- Job: close the gap between a prosthetic foot's soft shell and the ankle unit that rises from it, against rain and grit.
- Datum: ankle pivot; z up, y along the foot.
- Foot shell: flat top face at z = 22. Its mouth is an oval 59.2 mm wide and 105.2 mm long, through a 2.5 mm soft wall.
- Ankle unit inside: a block 40 × 70 mm with its top at z = 36, and screw heads up to 3 mm proud of its sides. A 38 mm round neck stands on it. From z = 46 the neck swells to a 51 mm ball.
- Motion: the ankle unit pitches ±6° about the pivot and must not rub.
- Fitting: it goes on from above, over the ball, and comes off for service.
- Outdoor wear, −10 to 60 °C.
- 800 a year.

The cover must stretch over a 51 mm ball and then sit still, so it is a rubber moulding. EPDM stands weather well. The wall is 2.5 mm at the lip and the top, thins to about 1.5 mm on the slopes at the front and rear, and grows to about 8 mm at the sides, because the inside rises almost straight from the lip.

A lip 60 × 106 mm and 5 mm deep enters the slightly smaller mouth of the shell. Above it the skin widens to 70 × 116 mm and rests on the shell's top face, which sheds water past the joint.

A smooth lip would work loose: the mouth stretches by under 1% and would grip it with only about 2 N, and the 53 g cover pulls as hard when the foot jolts at 4 g. So a bead, 1 mm proud and 2 mm high, runs round the lip's lower end and snaps under the shell's 2.5 mm wall, with 0.5 mm of play. It is 62 mm wide, and the shell is 63 mm wide inside. The bead bears on about 280 mm², so a pull of 2 N presses it with under 0.01 MPa, which hardly dents rubber.

The top opening is round, 55 mm across. At z = 45 a 6° pitch moves the unit 4.7 mm, and the foot of the ball dips to that height about 25 mm from the centre; the opening gives 27.5 mm. Across the foot there is no pitch, but the fold described below needs the width there too. The ball passes the opening freely during fitting.

A plain opening would not keep out rain and grit: even at 46 × 54 mm it would leave a ring round the 38 mm neck, 4 mm wide at the sides and 8 mm at the front and rear. So a fold of 1 mm rubber hangs from the opening's edge to z = 40 and rises again to a cuff of 36 mm bore on the neck, at z = 44 to 46. The ends of a cross pin stand 1 mm proud of the neck, up to z = 43.5; the cuff sits above them, and the fold steps out round them.

At full pitch the fold's ends are drawn 13 mm apart at the front or rear and 9 mm at the sides. It has 14.5 mm and 11 mm of rubber there, so it follows without pulling. On the other side the neck moves 4.7 mm into the fold's gap, which is 6 mm as moulded and about 5 mm once the cuff is stretched onto the neck. The block's top rises to z = 39.1 under the fold's outer edge, and stays 0.9 mm clear. The cuff stretches by 15 mm to pass the ball.

The fold is open above and holds up to 3 ml of rain; more runs off over the opening's sides, which lie lower than the cuff. Grit that gathers in it is rinsed out.

Up to the fold the inside narrows steadily from the lip, and the fold's legs are upright, so the core draws straight out below. The lip then gives inward by 1 mm, and the bead slips out of its groove in the mould.

CAD program (CadQuery, mm):

```python
"""Ankle cover. Here z = 0 lies 70 mm below the ankle pivot."""

import math
import cadquery as cq

SHELL_RIM = 92
GAITER, GAITER_FULLNESS, GAITER_EDGE = [(92, 35, 58), (102, 35, 55), (115, 31, 45)], 2.8, 7
GAITER_LIP, GAITER_LIP_H, GAITER_WALL, GAITER_MOUTH = (30, 53), 5, 2.5, 27.5
LIP_BEAD, LIP_BEAD_H = 1, 2  # round the lip's lower end; it snaps under the shell's wall
FOLD_FLOOR = 110
# Corners (radius, height) of the fold's section: from the cuff out along the underside, and back over the top. Its outer leg stands half in the roof
FOLD = [(18, 114), (20, 114), (20, FOLD_FLOOR), (28, FOLD_FLOOR), (28, 113.3), (27, 113.3), (27, FOLD_FLOOR + 1), (21, FOLD_FLOOR + 1), (21, 115), (19, 115), (19, 116), (18, 116)]


def oval(z, half_width, half_length):
    """The level outline at height z, a little fuller than an ellipse."""
    edges, power = [], 2 / GAITER_FULLNESS
    for high in (half_length, -half_length):
        turns = [k * math.pi / 400 for k in range(401)]
        rise = [abs(math.sin(t)) ** power if 0 < k < 400 else 0 for k, t in enumerate(turns)]
        fine = [cq.Vector(half_width * math.copysign(abs(math.cos(t)) ** power, math.cos(t)), high * r, z) for t, r in zip(turns, rise)]
        run = [0]
        for a, b in zip(fine, fine[1:]):
            run.append(run[-1] + (b - a).Length)
        points = [fine[0]]
        for k in range(1, 12):
            s = run[-1] * k / 12
            i = sum(r <= s for r in run) - 1
            points.append(fine[i] + (fine[i + 1] - fine[i]) * ((s - run[i]) / (run[i + 1] - run[i])))
        points.append(fine[-1])
        ways = [cq.Vector(0, math.copysign(run[-1] / 12, way * high), 0) for way in (1, -1)]
        edges.append(cq.Edge.makeSpline(points, tangents=ways, parameters=list(range(13)), scale=False))
    return cq.Wire.assembleEdges(edges)


def even(rows, count=20):
    """Rows at even steps, on curves that pass through the given ones and never overshoot them: a loft through uneven sections bulges."""
    steps = [math.hypot(b[0] - a[0], max(abs(v - u) for u, v in zip(a[1:], b[1:]))) for a, b in zip(rows, rows[1:])]
    rates = [[(v - u) / h for u, v in zip(a, b)] for a, b, h in zip(rows, rows[1:], steps)]
    slopes = [rates[0], *([2 * p * q / (p + q) if p * q > 0 else 0 for p, q in zip(a, b)] for a, b in zip(rates, rates[1:])), rates[-1]]
    out = []
    for i in range(count):
        s, k = i * sum(steps) / (count - 1), 0
        while k < len(steps) - 1 and s > steps[k]:
            s, k = s - steps[k], k + 1
        t, h = s / steps[k], steps[k]
        out.append([(1 + 2 * t) * (1 - t) ** 2 * a + t * (1 - t) ** 2 * h * p + t * t * (3 - 2 * t) * b + t * t * (t - 1) * h * q for a, b, p, q in zip(rows[k], rows[k + 1], slopes[k], slopes[k + 1])])
    return out


def gaiter_skin(wall=0.0):
    """The gaiter's outside, or with wall the room inside, which runs past the open lower end."""
    rows = GAITER
    if wall:  # the room rises from the lip's bore
        rows = [(SHELL_RIM - GAITER_LIP_H, *GAITER_LIP), *[(z, GAITER_LIP[0] - k / 2, min(long, GAITER_LIP[1] - k)) for k, (z, _, long) in enumerate(rows[1:], 1)]]
        near = [(rows[max(k - 1, 0)], rows[min(k + 1, len(rows) - 1)]) for k in range(len(rows))]
        rows = [(r[0], *(r[i] - wall * math.hypot(1, (b[i] - a[i]) / (b[0] - a[0])) for i in (1, 2))) for r, (a, b) in zip(rows, near)]
        rows[0] = (rows[0][0] - 1, *rows[0][1:])
    # the flat top, with a round edge
    z, half, long = rows[-1]
    z, edge = z - wall, GAITER_EDGE - wall
    top = [(z - edge * (1 - math.sqrt(1 - f * f)), half - edge * (1 - f), long - edge * (1 - f)) for f in (1, 0.99, 0.97, 0.93, 0.87, 0.8, 0.7, 0.6, 0.5, 0.4, 0.3, 0.2, 0.12)]
    return cq.Solid.makeLoft([oval(*r) for r in even(rows[:-1] + top)])


LIP_END = SHELL_RIM - GAITER_LIP_H

lip = cq.Workplane("XY").add(oval(LIP_END, *GAITER_LIP)).toPending().extrude(GAITER_LIP_H)
bead = cq.Workplane("XY").add(oval(LIP_END, *[half + LIP_BEAD for half in GAITER_LIP])).toPending().extrude(LIP_BEAD_H)
# it starts within the fold's floor, so it leaves no step below
gaiter_hole = cq.Workplane("XY").workplane(offset=FOLD_FLOOR + 0.5).circle(GAITER_MOUTH).extrude(2 * GAITER_EDGE)
# fold and cuff
fold = cq.Workplane("XZ").polyline(FOLD).close().revolve(360, (0, 0, 0), (0, 1, 0))

result = (
    cq.Workplane(obj=gaiter_skin())
    .union(lip)
    .union(bead)
    .cut(cq.Workplane(obj=gaiter_skin(GAITER_WALL)))
    .cut(gaiter_hole)
    .union(fold)
)
```
